Inside an encoder, a glass disc 39 mm across spins between a lamp and a sensor. Close the space round it against dust, and hold the lamp. 12,000 a year.

Heights are from the housing's face; angles are round the shaft.
- The disc's far side is at 3.6 mm.
- A circuit board covers the space at 7 mm. It is 1.6 mm thick, with a 9 mm hole for the lamp and another in its middle, through which the 8 mm shaft passes.
- M2.5 screws pass through the board into the housing, on a 48 mm circle at 0, 140 and 220°.
- Lamp: a can 4.7 mm across, 4.6 mm from rim to lens tip; rim 5.4 mm. It shines at the disc at a radius of 17.5 mm, at 180°. The lens should end 1 to 2 mm from the glass.
- The sensor's board, 1 mm thick and 13 mm wide, lies on the housing and runs outward at 180°. From a radius of 23 mm it is 23.5 mm wide. A pin header stands on it from a radius of 23.4 mm.

The lamp's leads are live, and the space gets warm. A cover with an O-ring shuts the whole encoder in.

Wall, screw bosses and lamp holder come out of one mould. PBT with 30% glass insulates the lamp and keeps its place when warm.

The ring is 7 mm high and also spaces the board. Its bore of 42 mm leaves 1.5 mm round the disc. The wall is 1.5 mm at the board, with 1° of draft inside and out, so it thins to about 1.26 mm at the housing. Three bosses, 5.5 mm across with 2.8 mm holes, let the board's own screws clamp it.

The lamp sits in a block that stops 0.6 mm short of the disc. An 8 mm collar carries on through the board's hole to 9.5 mm, where the rim seats. The lamp is glued in, for its 4.8 mm hole doesn't grip the can. The lens tip then ends at 4.9 mm, 1.3 mm from the glass and slightly sunk in the block.

A notch, 14 mm wide and 1.2 mm high, lets the sensor's board out under the wall. Alone it wouldn't keep dust out: 0.2 mm stays open above the board and 0.5 mm at each side. So a bead of low-outgassing epoxy paste, laid over the board and along both its edges just before the ring goes on, fills the notch. Silicone won't do: its vapour would fog the lens, disc and sensor. The ring is screwed down before the paste sets, and after that it doesn't come off again. The 0.5 mm round the shaft has to stay open; there only the encoder's cover keeps dust away.

The part in CadQuery (millimetres):

```python
"""Dust ring. Shuts the disc in between housing and circuit board, and carries the lamp.

z = 0 is the housing's face, and heights from it run toward -z: the circuit board lies at z = -7.
"""

from math import cos, radians, sin, tan
import cadquery as cq

wall_draft, core_draft = 1, 2.5              # draft in degrees: in general, and in the notch
beam_r = 17.5
lamp_d = 4.7
dust_bore, dust_wall, dust_h, dust_boss, dust_hole = 42, 1.5, 7, 5.5, 2.8
lamp_block, lamp_z, lamp_collar, lamp_top = (10.5, 10), -4.2, 8, -9.5
board_circle = 48
board_angles = (0, 140, 220)
detector_t = 1
tongue_w = 13


def polar(diameter, angles):
    return [(diameter / 2 * cos(radians(a)), diameter / 2 * sin(radians(a))) for a in angles]


def lean(height, angle=core_draft):
    return abs(height) * tan(radians(angle))


inner_r, outer_r, taper = dust_bore / 2, dust_bore / 2 + dust_wall, lean(dust_h, wall_draft)

wall = (
    cq.Sketch()
    .circle(outer_r)
    .push(polar(board_circle, board_angles))
    .circle(dust_boss / 2)
    .clean()
    .reset()
    .vertices()
    .filter(lambda v: abs(v.Center().y) > 1)
    .fillet(1)
    .reset()
)
bore = (
    cq.Workplane("XZ")
    .polyline([(0, 0), (inner_r + taper, 0), (inner_r, -dust_h), (0, -dust_h)])
    .close()
    .revolve(360, (0, 0), (0, 1))
)
block = (
    cq.Workplane("XY", origin=(-outer_r + 0.3 + lamp_block[0] / 2, 0, -dust_h))
    .placeSketch(cq.Sketch().rect(*lamp_block).vertices().fillet(1).reset())
    .extrude(lamp_z + dust_h, taper=wall_draft)
)
collar = (
    cq.Workplane("XY", origin=(-beam_r, 0, -dust_h))
    .circle(lamp_collar / 2)
    .extrude(lamp_top + dust_h, taper=wall_draft)
)
# The detector board passes under the wall; a bead of epoxy paste fills the gap round it
notch = (
    cq.Workplane("XY", origin=(-outer_r, 0, 0))
    .rect(8, tongue_w + 1)
    .extrude(-detector_t - 0.2, taper=core_draft)
)

ring = (
    cq.Workplane("XY", origin=(0, 0, -dust_h))
    .placeSketch(wall)
    .extrude(dust_h, taper=wall_draft)
    .cut(bore)
    .union(block)
    .union(collar)
    .cut(notch)
    .copyWorkplane(cq.Workplane("XY"))
    .pushPoints([(-beam_r, 0)])
    .hole(lamp_d + 0.1)
    .copyWorkplane(cq.Workplane("XY"))
    .pushPoints(polar(board_circle, board_angles))
    .hole(dust_hole)
)

result = ring
```
